A padded arm holds a user's thighs down and must lock at five heights. Your part is the fixed side of that lock.

All radii are from the pivot axis; angles are from horizontal, positive upward. The part sits on the end of a fixed steel tube, 60 mm outside and 3 mm wall, and also holds the 25 mm steel axle on which the arm turns. On the arm's centreline are a spring plunger with a 12 mm tip at radius 128, and a fixed 16 mm peg at radius 98. Both point at your part, parallel to the axis. The plunger can enter 8 mm of depth at full diameter.

The arm locks at −34, −25, −16, −7 and +2 degrees, and must not swing more than about a degree past either end. Users push up with 700 N at radius 222. Hands come near the edges. Yearly need: 300.

A flat plate does the whole job: I take 8 mm S235, the full depth that the plunger can use. It is laser cut, tumbled for safe edges, welded to tube and axle, and powder coated.

The push makes 700 N × 0.222 m = 155 Nm, so the plunger carries 155 / 0.128 = 1.2 kN. On 12 × 8 mm that is 13 MPa. Its five holes are drilled, for straight walls, to 13 mm so that the tip drops in easily. At 9 degrees they leave 7 mm between them and 8.5 mm to the outer edge, at radius 143.

A curved slot 17 mm wide at radius 98 takes the peg and stops it one degree past the end holes. There are 15 mm of metal between slot and holes.

The hub's radius is 31 mm, which covers the tube's end, and its 25.2 mm hole locates the axle for welding.

CAD program (FreeCAD, mm):

```python
"""Thigh sector."""

import FreeCAD as App
import Part
from FreeCAD import Vector
from math import acos, cos, degrees, radians, sin


def polar(r, angle):
    return Vector(r * cos(radians(angle)), r * sin(radians(angle)), 0)


HEAVY = 8
WELD_GAP = 0.2
HUB_D = 60
INDEX_HOLE = 13
PEG_D, OVERRUN = 16, 1  # the arm's peg stops a degree past either end hole
SHAFT_D = 25
THIGH_A = -7
THIGH_PIN = 128
THIGH_PEG = 98
THIGH_HOLES = (-27, -18, -9, 0, 9)


def sector(hub, r, a0, a1, thick):
    """A sector of radius r from angle a0 to a1, with a round hub at its centre."""
    lean = degrees(acos(hub / r))
    middle = (a0 + a1) / 2
    outline = Part.Wire([
        Part.Arc(polar(r, a0), polar(r, middle), polar(r, a1)).toShape(),
        Part.LineSegment(polar(r, a1), polar(hub, a1 + lean)).toShape(),
        Part.Arc(polar(hub, a1 + lean), polar(hub, middle + 180), polar(hub, a0 - lean)).toShape(),
        Part.LineSegment(polar(hub, a0 - lean), polar(r, a0)).toShape(),
    ])
    solid = Part.Face(outline).extrude(Vector(0, 0, thick))
    corners = [
        e for e in solid.Edges
        if e.BoundBox.ZLength > thick / 2 and e.CenterOfMass.Length > r - 1
    ]
    return solid.makeFillet(8, corners)


def peg_slot(r, a0, a1, thick):
    """The arc slot whose ends stop a peg just past a0 and a1."""
    spare = degrees(0.5 / r) - OVERRUN
    a0, a1 = a0 + spare, a1 - spare
    middle = (a0 + a1) / 2
    end_r = (PEG_D + 1) / 2
    inner, outer = r - end_r, r + end_r
    tip0 = polar(r, a0) + polar(end_r, a0 - 90)
    tip1 = polar(r, a1) + polar(end_r, a1 + 90)
    outline = Part.Wire([
        Part.Arc(polar(outer, a0), polar(outer, middle), polar(outer, a1)).toShape(),
        Part.Arc(polar(outer, a1), tip1, polar(inner, a1)).toShape(),
        Part.Arc(polar(inner, a1), polar(inner, middle), polar(inner, a0)).toShape(),
        Part.Arc(polar(inner, a0), tip0, polar(outer, a0)).toShape(),
    ])
    return Part.Face(outline).extrude(Vector(0, 0, thick))


first, last = THIGH_A + THIGH_HOLES[0], THIGH_A + THIGH_HOLES[-1]

result = sector(HUB_D / 2 + 1, THIGH_PIN + 15, first - 10, last + 8, HEAVY)
result = result.cut(peg_slot(THIGH_PEG, first, last, HEAVY))
result = result.cut(Part.makeCylinder((SHAFT_D + WELD_GAP) / 2, HEAVY))
for a in THIGH_HOLES:
    result = result.cut(Part.makeCylinder(INDEX_HOLE / 2, HEAVY, polar(THIGH_PIN, THIGH_A + a)))

Part.show(result)
```
